Behind each rear wheel drive of a slope mower, the 3 mm side plate needs a reinforcement on its inner face that also takes the end of a cross beam. Measured from the wheel axle, four countersunk M8 screws come from inside the frame at 56 mm to either side and 32 below, and at 62 to either side and 45 above; the beam, 25 wide and 40 tall, butts on squarely with its centre 25 below; a motor passes through a 104 mm opening centred 102 above, and the side plate ends 50 below. A stump can push the wheel lengthwise with 1,500 N, 95 mm outside the side plate, in wet and dirt, and 600 pieces are needed a year.

The stump's push is 1,500 × 0.095 = 142 N m on the screw pattern, about 600 N a screw, which a 3 mm plate would pass on as local bending. An M8 countersunk head also needs a cone 4.5 mm deep, so the side plate can't hold it. I choose 6 mm S355, laser-cut and countersunk, which welds well to plate and beam.

The outline is a U, 150 wide and 110 high. Its lower band runs from 50 below the axle up to the axle, leaving 5 mm above and below the beam for the weld. Two legs, 30 wide, rise to 60 above the axle to reach the upper screws. Between them the plate is cut away over 90 mm, down to the axle's height. That saves weight, and from 50 above the axle the motor needs the room. The notch's inner corners have a 15 mm radius to spread stress. The plate is symmetrical, so one piece fits left and right.

The part in CadQuery (millimetres):

```python
"""Rear doubler."""

import cadquery as cq

CLEAR = {3: 3.4, 5: 5.5, 6: 6.6, 8: 9, 10: 11}  # clearance holes
COUNTERSINK = 2.24
SIDES = (1, -1)  # left, right
FOOT_Z = 135
AXLE_Z = 185
DOUBLER_T, DOUBLER_HALF, DOUBLER_TOP = 6, 75, 60  # welded inside the side plates, behind the drives; from the axle
MOUNT_EARS = [(s * x, y) for x, y in ((56, -32), (62, 45)) for s in SIDES]


def both_sides(half):
    """The corners of a half outline, and their mirror images."""
    return half + [(-x, y) for x, y in half[::-1]]


half = [
    (DOUBLER_HALF, FOOT_Z - AXLE_Z),
    (DOUBLER_HALF, DOUBLER_TOP),
    (DOUBLER_HALF - 30, DOUBLER_TOP),
    (DOUBLER_HALF - 30, 0),
]

result = (
    cq.Workplane("XY")
    .polyline(both_sides(half))
    .close()
    .extrude(DOUBLER_T)
    .edges(cq.selectors.BoxSelector((-DOUBLER_HALF, -1, 1), (DOUBLER_HALF, 1, DOUBLER_T - 1)))
    .fillet(15)
    .edges("|Z and <Y")
    .fillet(5)
    .edges("|Z and >Y")
    .fillet(10)
    .faces(">Z")
    .workplane(origin=(0, 0, 0))
    .pushPoints(MOUNT_EARS)
    .cskHole(CLEAR[8], COUNTERSINK * 8, 90)
)
```
